A vertical shaft carries a cat toy's crank and takes its drive from a spring-loaded clutch wheel. Heights are from the gearbox's joint. The crank's underside sits at 15.5 mm; its socket is 5.5 mm deep, 8.75 mm round with flats 6.62 mm apart, and a 2.9 mm screw holds it from above. A nylon collar of 9.2 mm bore supports the shaft from 9.3 to 15 mm. The clutch wheel, 7.2 mm in the bore, lies between 3 and 7 mm; on top it has six ridges, 0.6 mm high with 30° flanks, between radii 6.5 and 9.5 mm. Below it come a spring of 7.6 mm inside diameter and a seat with a 6.9 mm recess, screwed on at −5.9 mm, whose own bearing is centred at −8 mm. The clutch passes up to 0.11 N m. A cat may lift the crank's load with 15 N, 127 mm off the axis in line with the flats. Make 200,000 a year.

Lifting governs, not torque: 15 N × 127 mm is 1,905 N mm. The bearings take it as a couple of 83 N over 23 mm.

Acetal, which yields at about 65 MPa, slides well in the nylon collar and wheel. The journal is 9 mm. The crank's end is 8.6 mm with flats 6.5 mm apart, and bends at about 32 MPa. Under the flange the shaft is 7 mm, to pass through wheel and spring; the moment there has dropped to about 1,240 N mm, which gives 37 MPa. A sharp corner under the flange would at least double that, to 74 MPa or more: past yield, so a hard lift could crack the shaft there. The corner therefore has a radius of 1 mm, which lowers the factor to about 1.6 and the peak to about 60 MPa. The radius reaches 9 mm across at the flange, so the wheel's designer is asked for a 1 mm chamfer at the top of the bore, which opens it to 9.2 mm there.

The clutch flange is part of the shaft, 20 mm across and 2 mm thick, with six pockets that fit the ridges with 0.04 mm of play. Its upper face also stops the shaft from being pulled up through the collar.

Both ends have cored holes for thread-forming screws. Shaft and journal taper by 0.5° away from the flange, where the mould parts, so no parting line crosses a bearing.

CAD program (CadQuery, mm):

```python
"""Drive shaft."""

import math
import cadquery as cq

RIB_DRAFT = 0.5
BIG_PILOT = 2.3
WALL = 2
OUTPUT_TOP = 7
SHAFT_D, JOURNAL_D, SHAFT_FLATS, SHAFT_END, SHAFT_SHOULDER, SHAFT_TOP = 7, 9, 6.5, -5.9, 15.5, 21
SHAFT_FILLET = 1  # under the flange, against a cat that lifts the load; the wheel's bore needs a 1 mm chamfer to clear it
CLUTCH_D, DETENTS, DETENT_BAND, DETENT_H, DETENT_W, DETENT_FLANK = 20, 6, (6.5, 9.5), 0.6, 3, 30


def narrowed(half, z0, z1, draft):
    """What is left at z1 of a half width at z0."""
    return half - abs(z1 - z0) * math.tan(math.radians(draft))


def peg(d, z0, z1, draft=0.0):
    """A round boss or hole, d across at z0, that narrows toward z1 by its draft."""
    profile = [(0, z0), (d / 2, z0), (narrowed(d / 2, z0, z1, draft), z1), (0, z1)]
    return cq.Workplane("YZ").polyline(profile).close().revolve(360, (0, 0), (0, 1))


def pilot(d, z0, z1):
    """A cored hole for a thread-forming screw that enters at z0; it is d across where the screw bites."""
    return peg(d + 0.08, z0, z1, RIB_DRAFT)


def double_d(d, flats, z0, z1, draft=0.0):
    """A round boss with two flats; it narrows from z0 to z1 by its draft."""
    low, high = flats / 2, narrowed(flats / 2, z0, z1, draft)
    slab = (
        cq.Workplane("YZ")
        .polyline([(-low, z0), (low, z0), (high, z1), (-high, z1)])
        .close()
        .extrude(d, both=True)
    )
    return peg(d, z0, z1, draft).intersect(slab)


def detent(play=0.0):
    """One ridge of the overload clutch; its shallow flanks keep the slipping torque from following the friction far."""
    half, high, (r0, r1) = DETENT_W / 2 + play, DETENT_H + play, DETENT_BAND
    crest = half - high / math.tan(math.radians(DETENT_FLANK))
    section = [(y, OUTPUT_TOP + z) for y, z in ((half, 0), (crest, high), (-crest, high), (-half, 0))]
    return (
        cq.Workplane("YZ", origin=(r0 - 4 * play, 0, 0))
        .polyline(section)
        .close()
        .extrude(r1 - r0 + 20 * play)
    )


part = (
    peg(SHAFT_D, OUTPUT_TOP, SHAFT_END, RIB_DRAFT)
    .union(peg(CLUTCH_D, OUTPUT_TOP, OUTPUT_TOP + WALL))
    .edges(cq.selectors.RadiusNthSelector(1))  # the shaft's end is the smallest circle, this corner the next
    .fillet(SHAFT_FILLET)
)
part = part.union(peg(JOURNAL_D, OUTPUT_TOP + WALL, SHAFT_SHOULDER, RIB_DRAFT))
part = part.union(
    double_d(JOURNAL_D - 0.4, SHAFT_FLATS, SHAFT_SHOULDER, SHAFT_TOP, RIB_DRAFT)
    .faces(">Z")
    .edges()
    .chamfer(0.4)
)
for i in range(DETENTS):
    part = part.cut(detent(0.04).rotate((0, 0, 0), (0, 0, 1), i * 360 / DETENTS))
part = part.cut(pilot(BIG_PILOT, SHAFT_TOP, OUTPUT_TOP + WALL))
part = part.cut(pilot(BIG_PILOT, SHAFT_END, OUTPUT_TOP - 1))

result = part
```
